Two hose couplings sit on the ends of soft copper pipes at the foot of a cooling door. Fitters push hoses on with up to 200 N, one at a time along y, and the couplings are tightened with a spanner. Keep both loads off the copper.

Datum: x from the door's outer face inward, y from its middle, z up, in mm. The pipes end in hexagonal stainless adapters, 36 across flats, with axes along y at (x 58, z 228) and (x 90, z 176). Each has a shoulder at y = -130. Beyond it the hexagon's corners are turned to 39 mm for 3.4 mm, followed by a circlip groove.

Solid support is available in two places: the coil's casing, whose face is at y = -218.5 with 4.1 mm holes at x = 50 and 90, z = 286; and the back panel at x = 120, with an M5 screw at y = -109.8, z = 69. The front panel is at x = 22, and its louvres reach in to x = 31. Dry, indoors; 2,000 a year.

The plate has to resist turning as well as pushing, so its two holes copy the adapters' shape: six flats, 36.4 mm across, with the corners rounded to 39.4 mm. The spanner's torque goes into the plate through the flats. The shoulder and a circlip hold each adapter lengthwise.

It is 3 mm S355 steel, laser-cut, folded three times and powder-coated. The upright web stands at y = -130. At z = 262 it steps back 89 mm to reach the casing, where two rivets hold it. A tab at the foot, 32 x 24 mm, turns along the back panel and carries a clinch nut for its screw. The nut must be the hardened kind made for stainless sheet: S355 can be harder than the 80 HRB that an ordinary one will clinch into.

The worst push is on the lower coupling, between supports at about z = 69 and 262: 200 x 107 x 86 / 193 = 9.5 N·m. Beside the hole 42.6 mm of width remains, so the stress is 9,500 / 64 = 150 MPa, under half of yield.

CAD program (CadQuery, mm):

```python
"""Bulkhead. Holds both adapters by their flats, so that the couplings' push and torque stay off the soft headers."""

import math

import cadquery as cq

SKIN = 1.5
DEPTH = 120
COIL_Z = 300
HEAD_Y = -220
RIVETS, RIVET_HOLE = [(x, COIL_Z - 14) for x in (50, 90)], 4.1
HEADER_Y = -288
FOOT_L = 130
SUPPLY_FOOT = (58, 228)
RETURN_FOOT = (90, 176)
ADAPTER_AF = 36
ADAPTER_L = 48
SOCKET_L = 12
NECK_L = 8
KEY_D, KEY_PLAY = 39, 0.4  # turned to this size, the hexagon keeps six flats for the bulkhead
ADAPTER_Y = HEADER_Y + FOOT_L - SOCKET_L
BULKHEAD_T, BULKHEAD_X, BULKHEAD_Y, BULKHEAD_Z, BULKHEAD_TAB = 3, 32, ADAPTER_Y + ADAPTER_L - NECK_L + 0.2, (57, 262, 295), (32, 24)
CLINCH_HOLE = 6.4
BULKHEAD_SCREW = (BULKHEAD_Y + 20, BULKHEAD_Z[0] + BULKHEAD_TAB[1] / 2)

(low, step, high), t, seat = BULKHEAD_Z, BULKHEAD_T, HEAD_Y + SKIN

sheet = (
    cq.Workplane("YZ", origin=(BULKHEAD_X, 0, 0))
    .moveTo(BULKHEAD_Y, low)
    .lineTo(BULKHEAD_Y, step - t)
    .tangentArcPoint((-t, t))
    .lineTo(seat + 2 * t, step)
    .tangentArcPoint((-2 * t, 2 * t))
    .lineTo(seat, high)
    .lineTo(seat + t, high)
    .lineTo(seat + t, step + 2 * t)
    .tangentArcPoint((t, -t))
    .lineTo(BULKHEAD_Y - t, step + t)
    .tangentArcPoint((2 * t, -2 * t))
    .lineTo(BULKHEAD_Y + t, low)
    .close()
    .extrude(DEPTH - 2 * t - BULKHEAD_X)
)

tab = (
    cq.Workplane("XY", origin=(0, 0, low))
    .moveTo(DEPTH, BULKHEAD_Y + BULKHEAD_TAB[0])
    .lineTo(DEPTH, BULKHEAD_Y + 2 * t)
    .tangentArcPoint((-2 * t, -2 * t))
    .lineTo(DEPTH - 3 * t, BULKHEAD_Y)
    .lineTo(DEPTH - 3 * t, BULKHEAD_Y + t)
    .lineTo(DEPTH - 2 * t, BULKHEAD_Y + t)
    .tangentArcPoint((t, t))
    .lineTo(DEPTH - t, BULKHEAD_Y + BULKHEAD_TAB[0])
    .close()
    .extrude(BULKHEAD_TAB[1])
)

feet = cq.Workplane("XZ", origin=(0, BULKHEAD_Y, 0)).pushPoints([SUPPLY_FOOT, RETURN_FOOT])
keyed = (
    feet.polygon(6, (ADAPTER_AF + KEY_PLAY) / math.cos(math.pi / 6))
    .extrude(-t)
    .intersect(feet.circle((KEY_D + KEY_PLAY) / 2).extrude(-t))
)

rivet_holes = (
    cq.Workplane("XZ", origin=(0, seat, 0))
    .pushPoints(RIVETS)
    .circle(RIVET_HOLE / 2)
    .extrude(-t)
)

screw_hole = (
    cq.Workplane("YZ", origin=(DEPTH, 0, 0))
    .center(*BULKHEAD_SCREW)
    .circle(CLINCH_HOLE / 2)
    .extrude(-t)
)

result = sheet.union(tab).cut(keyed).cut(rivet_holes).cut(screw_hole)
```
